A band of light runs round a robot's box in straight channels, 18 mm high and 12 mm proud of the walls, and this part carries the band round each upright corner. From the corner, the channel on the long wall ends at 113 mm and the one on the short wall at 38 mm; M4 nuts sit in the walls at 93 and 18 mm, at the band's mid-height. Successive corners are mirror images of each other, people brush past them, and 400 pieces a year should preferably be one and the same item.

One shape can serve both hands if it is symmetrical about its mid-height: turned upside down, it fits the mirrored corner. So the section is a plain 18 × 12 mm, with both screws on the middle plane.

I print it in PA12 powder. The legs are thick, with screws from two directions, and 400 a year would be slow to repay a mould with slides. Nylon also takes knocks without cracking.

- The legs are 112.7 and 37.7 mm long, 0.3 mm short of the channels, so tolerances don't push the band apart.
- The outer corner has a radius of 12 mm, the band's full depth, so nothing sharp meets a passer-by.
- Each leg has a 4.5 mm hole with an 8.5 mm counterbore, 7 mm deep. The screw head lies below the surface, and 5 mm of plastic remains under it.

The part in OpenSCAD (millimetres):

```openscad
// Light corner. Carries the band round a corner of the box, which is its origin.

$fn = 96;

BOX_L = 716;
BOX_W = 566;
BAND_H = 18;
BAND_T = 12;
STRIP_L = 490;
CHANNEL_SEAT = 5;
CORNER_SCREW = 20;
CLEAR_4 = 4.5;  // ISO 273 medium
HEAD_R = 4.25;
eps = 0.01;

long = (BOX_L - STRIP_L) / 2 - 0.3;
short = (BOX_W - STRIP_L) / 2 - 0.3;

module plan() {
    steps = $fn / 4;
    polygon(concat(
        [[0, 0], [-long, 0], [-long, BAND_T]],
        [for (i = [0 : steps]) let (a = 90 - 90 * i / steps) BAND_T * [cos(a), sin(a)]],
        [[BAND_T, -short], [0, -short]]
    ));
}

// Goes down from the outer face at z = 0
module screw_hole() {
    translate([0, 0, -BAND_T - eps])
        cylinder(d = CLEAR_4, h = BAND_T + 2 * eps);
    translate([0, 0, CHANNEL_SEAT - BAND_T])
        cylinder(r = HEAD_R, h = BAND_T - CHANNEL_SEAT + eps);
}

difference() {
    linear_extrude(height = BAND_H, center = true)
        plan();
    translate([STRIP_L / 2 + CORNER_SCREW - BOX_L / 2, BAND_T, 0])
        rotate([-90, 0, 0])
            screw_hole();
    translate([BAND_T, STRIP_L / 2 + CORNER_SCREW - BOX_W / 2, 0])
        rotate([0, 90, 0])
            screw_hole();
}
```
